- Window at the bow of a pressure hull, through which a panning and tilting camera looks.
- 3 MPa outside at 300 m, air inside, sea and fresh water.
- Datum: the point where the camera's two axes cross, with z aft.
- The lens sweeps a sphere of 95 mm radius about that point. Its front lies 90 mm ahead of the point, and its axis passes 8 mm below it.
- Behind, a metal ring has its flat seat at z 7. Its spigot, 195.3 mm in diameter, reaches forward to z −1.5 and carries a 2.5 mm O-ring. A second O-ring lies in the seat, in a groove from radius 107.5 to 110.8.
- In front, a clamp ring presses on the window's rim at z −3. It has a 217.6 mm opening and a recess of 226.6 mm.
- The view must stay undistorted at every camera angle.
- 30 a year.

A sphere about the crossing of the camera's axes is met alike by the line of sight at any angle, within 5° of square, and it carries outside pressure in plain compression. The lens needs 95 mm, so the inside radius is 98 mm.

The dome alone does not give an undistorted view. The lens's entrance pupil lies some 75 mm ahead of the dome's centre, so a ray 25° off the line of sight is bent by about 5°. The bend is the same at every camera angle, so one fixed correction of the picture at the surface removes it, and must be added.

With a 10 mm wall the stress is 3.0 × 108²/(108² − 98²) = 17 MPa. The seat bears on metal from radius 98.9 to 107.5, inside the face O-ring. The sea's 110 kN puts about 20 MPa on it, moderate for cast acrylic.

Blowing a dome from sheet would thin its crown. This one is turned inside and out from an annealed billet, so wall and seat are true, and then polished. It is then annealed again, because the stresses left by cutting and polishing would craze it.

The rim is a flange 10 mm thick and 226 mm across, which the clamp ring holds. Acrylic cracks first at a sharp inside corner, so the flange's front face runs into the dome with a radius of 0.5 mm. That rounding lies 0.36 mm inside the clamp ring's opening, and still clears it when the dome has moved the 0.3 mm that the ring's recess allows. The 196 mm bore leaves 0.35 mm round the spigot, because the acrylic shrinks by some 0.3 mm at depth. A 20° lead-in lets the O-ring enter unhurt.

The part in FreeCAD (millimetres):

```python
"""Dome. Of cast acrylic, machined all over: 17 MPa in the wall and 20 MPa on the seat at 300 m."""

from math import cos, hypot, radians, sin, sqrt, tan

import FreeCAD as App
import Part
from FreeCAD import Vector

SEAL_RAMP = tan(radians(20))  # lead-in of a radial O-ring, ISO 3601-2
DOME_R, DOME_BORE, DOME_FLANGE_R, DOME_LIP, DOME_SEAT = 108, 98, 113, -3, 7
DOME_LEAD_IN = 0.9
DOME_ROOT_R = 0.5  # where the flange's front face meets the dome; it must clear the clamp ring's opening


def arc_point(radius, angle):
    """The point at an angle on a circle about the origin, in the XZ plane."""
    return Vector(radius * cos(radians(angle)), 0, radius * sin(radians(angle)))


# the root fillet touches the dome and the flange's front face
root_z = DOME_LIP - DOME_ROOT_R
root_x = sqrt((DOME_R + DOME_ROOT_R) ** 2 - root_z ** 2)
root = Vector(root_x, 0, root_z)
root_dome = root * (DOME_R / (DOME_R + DOME_ROOT_R))
root_flange = Vector(root_x, 0, DOME_LIP)
to_middle = (root_dome - root) + (root_flange - root)
root_middle = root + to_middle * (DOME_ROOT_R / hypot(to_middle.x, to_middle.z))

flange = Part.makePolygon([
    root_flange,
    Vector(DOME_FLANGE_R, 0, DOME_LIP),
    Vector(DOME_FLANGE_R, 0, DOME_SEAT),
    Vector(DOME_BORE + DOME_LEAD_IN, 0, DOME_SEAT),
    Vector(DOME_BORE, 0, DOME_SEAT - DOME_LEAD_IN / SEAL_RAMP),
    Vector(DOME_BORE, 0, 0),
])
outside = Part.Arc(Vector(0, 0, -DOME_R), arc_point(DOME_R, -45), root_dome).toShape()
fillet = Part.Arc(root_dome, root_middle, root_flange).toShape()
inside = Part.Arc(Vector(DOME_BORE, 0, 0), arc_point(DOME_BORE, -45), Vector(0, 0, -DOME_BORE)).toShape()
axis = Part.LineSegment(Vector(0, 0, -DOME_BORE), Vector(0, 0, -DOME_R)).toShape()

profile = Part.Face(Part.Wire([outside, fillet] + flange.Edges + [inside, axis]))
dome = profile.revolve(Vector(0, 0, 0), Vector(0, 0, 1), 360)

result = dome
Part.show(result)
```
